Under a robot's gripper hang two bars that rest on the workpiece and set its height. Please design the posts that carry them, two for each bar.

Each post stands between the gripper's floor plate above and a bar below, whose facing sides are 56 mm apart. One M6 x 80 screw comes down through a 6.6 mm hole in the 16 mm floor plate, passes the post, and ends in a thread in the 8 mm bar. Assume it is tightened to 8 kN.

The work weighs up to 20 kg. At three times its weight it pushes up with 590 N, and it may do so anywhere along one bar. A bar's two posts stand 56 mm apart, and its longer end reaches 207 mm past the nearer one. The gripper rides on a robot wrist, so grams count. Indoor air with oil mist. 6,000 a year.

The post is a spacer under a long screw, so its length is the size that matters: 56 mm, the same on all four, or the bars sit crooked. Turning both ends square from 16 mm bar does that cheaply.

The screw loads it all the time, and the work, at the bar's end, harder still. Its end face, after a 0.6 mm chamfer, runs from 6.6 to 14.8 mm in diameter, which is 138 mm². So 8 kN gives 58 MPa. At the bar's end the work's 590 N presses on the nearer post with 590 × (207 + 56) / 56 = 2,770 N, which adds 20 MPa at most. It also bends that post, since the bar is clamped to it: of 590 N × 207 mm = 122 N·m the post takes about half by its stiffness, and 61 N·m on its section modulus of 390 mm³ adds 156 MPa. That makes some 234 MPa in all. The same push pulls the bar away from the other post with 2,180 N, which the screw's 8 kN keeps shut. Aluminium 6061-T6 yields at around 275 MPa, so steel would only add weight to the wrist. The weak spot is the nearer post's lower end: from about 24 N·m on it gapes on one side and bears on its outer rim. So push a trial bar at its longer end with 590 N. If the rim is crushed or the screw slackens, the posts must be thicker.

The bore is a plain 6.6 mm clearance hole right through. The thread stays in the bar, and the screw clamps floor, post and bar in one go. The post is painted after turning, with both end faces masked: paint there would creep under the load, slacken the screw and upset the length. For the same reason the floor plate and the bar must be bare where the posts stand.

The part in CadQuery (millimetres):

```python
"""Rest post."""

import cadquery as cq

CLEARANCE = {3: 3.4, 4: 4.5, 5: 5.5, 6: 6.6, 8: 9, 10: 11, 12: 13.5, 16: 17.5}

REST_DROP = 56

result = (
    cq.Workplane("XY")
    .circle(16 / 2)
    .circle(CLEARANCE[6] / 2)
    .extrude(REST_DROP)
    # every outer corner broken
    .edges(cq.selectors.RadiusNthSelector(-1))
    .chamfer(0.6)
)
```
